An outdoor transformer substation needs an upright on its +y side. It ties the side of the low-voltage cabinet to the base gusset below and stiffens that side on the crane.

Measure x from the transformer's end of the base toward the doors, and z up from the base's underside. Gusset and cabinet side share one outer plane. The gusset has an 11 mm hole for the upright at x 766, z 172; the cabinet's side begins at x 780. From the hole, the upright's line leans 4.5° toward the doors, which brings it onto the cabinet.

A weld seam runs along z 90, and a lashing loop at x 836 starts at z 1,254. Stay between them, and within 50 mm of the plane. As an upper bound, let the upright carry one crane hook's whole pull, 10.5 kN at twice the unit's weight. It works outdoors at -45 to +40 °C. We need 400 a year, one per unit.

The job is a long, straight tie that also stiffens a flat wall, so I use rolled angle, 35 × 35 × 3 mm in S235. It needs only a saw and a drill.

One leg lies flat on gusset and cabinet, where it can be welded to the cabinet's side. The other stands out 35 mm and resists bowing. The lean comes from how the piece is set, so both ends are sawn square.

A single 11 mm hole takes an M10 bolt at the gusset. It lies 20 mm from the angle's heel and 75 mm from the lower end. The length is 1,155 mm, which puts the top at about z 1,249, just under the lashing loop, and keeps the foot clear of the seam.

At the hole the section is 201 - 33 = 168 mm², but a single bolt pulls on the flat leg alone, off the angle's centre. So I count only twice the strip between hole and toe: 2 × (15 - 5.5) × 3 = 57 mm². The full 10.5 kN gives 10,500 / 57 = 184 MPa, against a yield of 235. The upright is powder-coated together with the cabinet, after welding.

CAD program (FreeCAD, mm):

```python
"""Far upright, drawn without its lean.

The origin is the hole's centre, on the outer plane of gusset and cabinet; x points to the doors, y outward and z up along the angle.
"""

import FreeCAD as App
import Part
from FreeCAD import Vector

THROUGH = 3000
CLEAR = {5: 5.5, 6: 6.6, 8: 9, 10: 11, 12: 13.5}
ANGLE, ANGLE_T, ANGLE_GAUGE = 35, 3, 20
UPRIGHT_L = 1155
UPRIGHT_END = 75


def angle_section(z):
    heel, toe = ANGLE_GAUGE, ANGLE_GAUGE - ANGLE
    points = [(toe, 0), (toe, -ANGLE_T), (heel - ANGLE_T, -ANGLE_T), (heel - ANGLE_T, -ANGLE), (heel, -ANGLE), (heel, 0)]
    return Part.Face(Part.makePolygon([Vector(x, y, z) for x, y in points + points[:1]]))


def make_near_upright():
    upright = angle_section(-UPRIGHT_END).extrude(Vector(0, 0, UPRIGHT_L))
    hole = Part.makeCylinder(CLEAR[10] / 2, 2 * THROUGH, Vector(0, -THROUGH, 0), Vector(0, 1, 0))
    return upright.cut(hole)


result = make_near_upright().mirror(Vector(0, 0, 0), Vector(0, 1, 0))
Part.show(result)
```
